This part closes the bottom and back of a camera housing on a field robot and carries what is inside. Measure from the middle of the housing's open mouth.

- The housing is a sheet U, open below: 70 mm between its walls, 82 mm deep. The walls end 37.5 mm below the axis, and the roof's underside is 36.5 mm above it. The joint with it is permanent.
- The camera stands off the back on two M3 points, 22 mm to each side at axis height. With its lens it weighs 38 g.
- A light sensor stands on two M3 posts from the back, 10 mm to each side and 27 mm below the axis.
- Leads leave through the back, on the axis and at 24 mm to the left, seen from behind, 20 mm down. Plugs need 12 mm openings, and slit grommets with a 1.5 mm groove follow.
- An M3 screw with its lock nut sits in the floor, 29 mm to the left, seen from behind, and 7 mm in from the mouth.
- Bumps of 3 g, dew. One a year.

Floor and back come from one laser-cut sheet of aluminium 5052-H32 with a single bend, so the camera's mounting face is tied to the housing along the whole floor. The 1.5 mm thickness is what the grommets' groove needs, and it is ample for the camera: 0.038 kg × 3 × 9.81 = 1.1 N.

The part is 70 mm wide and fits between the walls. Its floor is flush with their lower edges, where it can be welded from outside. The back rises 72 mm and stops 2 mm under the roof, so it never holds the housing off its seat.

All holes are cut flat, before bending. Four are 3.4 mm, for the camera's and light sensor's screws, which enter from behind. Two are 12 mm, for the leads. One more 3.4 mm hole lies in the floor near the mouth, for the M3 screw there.

CAD program (build123d, mm):

```python
"""Lower hood floor."""

import math
from build123d import *

HOOD_T, HOOD_FLOOR_T = 1, 1.5
LOWER_HOOD = (72, 82, 75)
LOWER_STUDS = [(29, 7)]
CAMERA_HOLES = 22
LIGHT_HOLES = [(10, -11), (-10, -11)]
LIGHT_Z = -16
SMALL_HOLE = 12
LOWER_HOLES = [(0, 0), (24, -20)]
CLEAR = {2: 2.4, 3: 3.4, 4: 4.5, 5: 5.5}  # clearance holes; a hole at a screw's own size is tapped
Y = Vector(0, 1, 0)
Z = Vector(0, 0, 1)
UP = (Align.CENTER, Align.CENTER, Align.MIN)


def at(point, z=Z, x=None):
    """A place whose z axis points along z."""
    return Location(Plane(origin=point, z_dir=z) if x is None else Plane(origin=point, x_dir=x, z_dir=z))


def rod(start, along, d, length, mode=Mode.ADD):
    with Locations(at(start, along)):
        Cylinder(d / 2, length, align=UP, mode=mode)


def bore(start, along, d, depth):
    rod(start, along, d, depth, Mode.SUBTRACT)


def block(xs, ys, zs, mode=Mode.ADD):
    with Locations((sum(xs) / 2, sum(ys) / 2, sum(zs) / 2)):
        Box(*(abs(b - a) for a, b in (xs, ys, zs)), mode=mode)


def folded(plane, rows, t, r):
    """A strip of thickness t, bent to inside radius r at its corners (u, v, w0, w1). u and v lie in the plane, the strip
    reaches from w0 to w1 along the plane's normal, and the sheet lies to the left of the way that the corners run."""
    points = [Vector(u, v) for u, v, *_ in rows]
    ways = [(b - a).normalized() for a, b in zip(points, points[1:])]
    turns = [0, *(math.atan2(round(a.cross(b).Z, 12), a.dot(b)) for a, b in zip(ways, ways[1:])), 0]
    radii = [r + t if turn > 0 else -r for turn in turns]
    backs = [radius * math.tan(turn / 2) for radius, turn in zip(radii, turns)]
    for k, way in enumerate(ways):
        a, b, left = points[k] + way * backs[k], points[k + 1] - way * backs[k + 1], Z.cross(way)
        corners = [a + Z * rows[k][2], b + Z * rows[k + 1][2], b + Z * rows[k + 1][3], a + Z * rows[k][3]]
        add(plane * Solid.extrude(Face(Wire.make_polygon(corners)), left * t))
        if turn := turns[k + 1]:
            end = Face(Wire.make_polygon([corners[1], corners[2], corners[2] + left * t, corners[1] + left * t]))
            add(plane * Solid.revolve(end, abs(math.degrees(turn)), Axis(b + left * radii[k + 1], Z * math.copysign(1, turn))))


ALONG = Plane.YZ


def hood_floor(size, back_w, studs):
    """The floor is welded in between the hood's walls, and its back is bent up to carry the camera and the light sensor."""
    x, length, z = size[0] / 2 - HOOD_T, size[1], size[2] / 2
    folded(ALONG, [(u, v, -back_w / 2, back_w / 2) for u, v in ((0, -z), (length, -z), (length, z - 3))], HOOD_FLOOR_T, HOOD_FLOOR_T)
    block((-x, x), (0, length - 2 * HOOD_FLOOR_T - 1), (-z, HOOD_FLOOR_T - z))
    for place in studs:
        bore((*place, -z), Z, CLEAR[3], HOOD_FLOOR_T)


with BuildPart() as floor:
    hood_floor(LOWER_HOOD, LOWER_HOOD[0] - 2 * HOOD_T, LOWER_STUDS)
    holes = [(s * CAMERA_HOLES, 0, CLEAR[3]) for s in (1, -1)] + [(x, LIGHT_Z + z, CLEAR[3]) for x, z in LIGHT_HOLES]
    for x, z, d in [*holes, *((*place, SMALL_HOLE) for place in LOWER_HOLES)]:
        bore((x, LOWER_HOOD[1], z), -Y, d, HOOD_FLOOR_T)

result = floor.part
```
